The crank axle of a 1 g aircraft runs through a fixed phenolic bush and must not slide out forwards. Something has to hold it from behind.

Requirements, measured aft from the bush's rear end:
- Axle: 0.5 mm carbon rod, ending at 1.45 mm
- Bush end: flat ring, 0.53 mm inside and 1.17 mm outside
- End float: 0.05 mm, set during assembly
- The keeper turns with the axle at about 35 turns a second, rubbing on the bush with a trace of oil.
- Axial load: 0.005 N, ten times the weight of the crank assembly
- It is fitted last, from behind, and is permanent.
- Make 20 a year, as light as is practical.

Nylon suits a small thrust face that rubs on phenolic with hardly any oil. The keeper is turned from rod and glued to the axle through a 0.55 mm bore.

Its front face is 1.7 mm across, so it covers the bush's whole 1.17 mm end even with the axle at the edge of its play. A cylindrical rim 0.3 mm long backs that face. Behind the rim the outside tapers to 0.9 mm, since only the bore needs length there and the extra material would be dead weight.

The total length is 1.1 mm. With the end float, that leaves 0.3 mm of axle showing behind, enough to see that the glue has gone round. The bond covers π × 0.5 × 1.1 = 1.7 mm², so 0.005 N hardly loads it.

CAD program (build123d, mm):

```python
"""Axle keeper. z = 0 is its front face, 0.05 mm aft of the bush's rear end, and Z runs aft."""

from build123d import *

PLAY = 0.05  # room for glue between bore and axle, on the diameter
PIN_D = 0.5
PIN_HOLE = PIN_D + PLAY
CONE_D, CONE_TIP_D, CONE_RIM, CONE_L = 1.7, 0.9, 0.3, 1.1
CONE_PROFILE = [(CONE_D / 2, 0), (CONE_D / 2, CONE_RIM), (CONE_TIP_D / 2, CONE_L)]
profile = CONE_PROFILE
bore = PIN_HOLE
recess = None

with BuildPart() as part:
    with BuildSketch(Plane.XZ):
        Polygon((bore / 2, 0), *profile, (bore / 2, profile[-1][1]), align=None)
    revolve(axis=Axis.Z)
    if recess:
        with Locations((0, 0, profile[-1][1])):
            Hole(recess[0] / 2, recess[1])

result = part.part
```
